In a wire scissor, compressed air has to push apart the tails of two blades. This part does the pushing. Distances run forward from its rear face at rest.

- It slides in a Ø20 H7 bore with an 11 mm stroke. The stroke ends on a 45° seat in the bore, from Ø20 at 17.7 mm to Ø18.4 at 18.5 mm.
- The blade tails are crowned hardened steel, 6 mm thick. At rest they touch at 24.5 mm, 1.5 mm each side of centre, and their ends reach back to 22.9 mm. The stroke must move each outwards by about 1.5 mm, with at least 210 N.
- Air: 6 bar, 188 N. Against it work a spring of up to 29 N and about 8 N of seal drag. Friction at the tails is 0.15.
- The spring, 15 mm inside and 17.4 mm outside, is 29 mm long at rest and ends at 36.5 mm.
- A Ø2 air hole opens in the bore wall at 0 mm and must not be closed.
- 360 a year, 100 strokes a minute.

A cone turns the stroke into sideways force. At 8° half angle, 11 mm moves each tail 11 × tan 8° = 1.5 mm. Each tail gets (188 - 29 - 8) / (2 × (sin 8° + 0.15 cos 8°)) = 262 N, of which 254 N acts sideways.

Piston and cone are one piece of C45, turned from bar. The cone is induction hardened where the tails rub, and skirt and cone are ground in one holding so that they share an axis.

The skirt is Ø19.92 and 7.5 mm long, with a groove for a 16 × 2 O-ring. Its front chamfer matches the 45° seat. A 1 mm rear chamfer keeps the air hole open.

A Ø14 boss centres the spring. It ends at 11 mm, so after the full stroke it is still 0.9 mm short of the tails.

CAD program (CadQuery, mm):

```python
"""Piston. One piece with the hardened cone that spreads the blades' tails."""

from math import radians, tan
import cadquery as cq

LEAD = 0.5  # lead-in chamfer of bores and spigots
PIVOT_Y = 61.5
BORE = 20
SPRING_BORE = 18.4
PISTON_Y, PISTON_L, PISTON_BOSS = 13, 7.5, (14, 3.5)  # at rest
PORT_D = 2
PISTON_GROOVE = (16.5, 2.4, 5)
PISTON_R = (BORE - 0.08) / 2
PISTON_END, PISTON_CHAMFER = PISTON_L + PISTON_BOSS[1], PISTON_R - SPRING_BORE / 2  # the chamfer lands on the body's seat
PISTON_OUTSIDE = [(PISTON_R - PORT_D / 2, 0), (PISTON_R, PORT_D / 2), (PISTON_R, PISTON_L - PISTON_CHAMFER), (PISTON_R - PISTON_CHAMFER, PISTON_L),
                  (PISTON_BOSS[0] / 2, PISTON_L), (PISTON_BOSS[0] / 2, PISTON_END - LEAD), (PISTON_BOSS[0] / 2 - LEAD, PISTON_END)]
TAIL_L = 24
TAIL_X = 1.5
CONE_ANGLE, CONE_L = 8, 15  # half angle
CONE_APEX = PIVOT_Y - TAIL_L - PISTON_Y + TAIL_X / tan(radians(CONE_ANGLE))
CONE_FLANK = [((CONE_APEX - z) * tan(radians(CONE_ANGLE)), z) for z in (PISTON_END, PISTON_END + CONE_L)]


def solid_section(outside):
    return cq.Workplane("XZ").polyline([(0, outside[0][1]), *outside, (0, outside[-1][1])]).close()


def groove(root, z0, z1):
    return cq.Workplane("XY", origin=(0, 0, z0)).circle(root).circle(root / 2).extrude(z1 - z0)


part = (
    solid_section(PISTON_OUTSIDE + CONE_FLANK)
    .revolve(360, (0, 0, 0), (0, 1, 0))
    .cut(groove(*PISTON_GROOVE))
)

result = part
```
